Close one side of a drone's flat centre frame against rain and dirt, and let two battery leads in. The frame is two aluminium plates 2.28 mm thick with 40 mm between them. Measured from the middle of the opening, each plate has slots 12.3 x 2.3 mm centred 45 mm to either side, and the metal arm roots at the ends come as near as 64.1 mm. The leads are 6.5 mm thick, carry up to 180 A at 44 V, and pass 23 and 9 mm left of the middle, 13 mm above it. The wall carries no frame load, and 100 are needed a year.

The wall only has to fill a gap and must not short a chafed lead, so I cut it by laser from 2 mm ABS sheet, which insulates. Under the beam ABS gives off styrene and some hydrogen cyanide, so it may only be cut on an enclosed laser whose fumes are extracted and filtered.

It is 127.6 mm long, which leaves about 0.3 mm at each arm root, and 40 mm high to fill the space between the plates. Two tabs on each long edge, 12 mm wide, drop into the plates' slots with 0.3 mm of play. They stand out 2 mm, so they end just below the outer face of a 2.28 mm plate. Once both plates are on, the wall is captive and needs no screws.

The lead holes are 6.8 mm, 0.3 mm over the lead. That leaves 7.2 mm of sheet between them and 3.6 mm above them.

CAD program (build123d, mm):

```python
"""Lead wall. The wall through which the battery leads come in."""

from build123d import *

PLATE_GAP = 40
WALL_T = 2
WALL_L = 127.6
WALL_PLAY = 0.3
WALL_TABS, WALL_TAB = (-45, 45), (12, 2)
LEAD_D = 6.5
GRIP_H = (7, 8)
GRIP_Z, LEAD_WAYS = PLATE_GAP / 2 - GRIP_H[0], (-23, -9)
ways = LEAD_WAYS

with BuildPart() as part:
    with BuildSketch():
        Rectangle(WALL_L, PLATE_GAP)
        with Locations(*[(along, 0) for along in WALL_TABS]):
            Rectangle(WALL_TAB[0], PLATE_GAP + 2 * WALL_TAB[1])
        for x in ways:
            with Locations((x, GRIP_Z)):
                Circle((LEAD_D + WALL_PLAY) / 2, mode=Mode.SUBTRACT)
    extrude(amount=WALL_T)

result = part.part
```
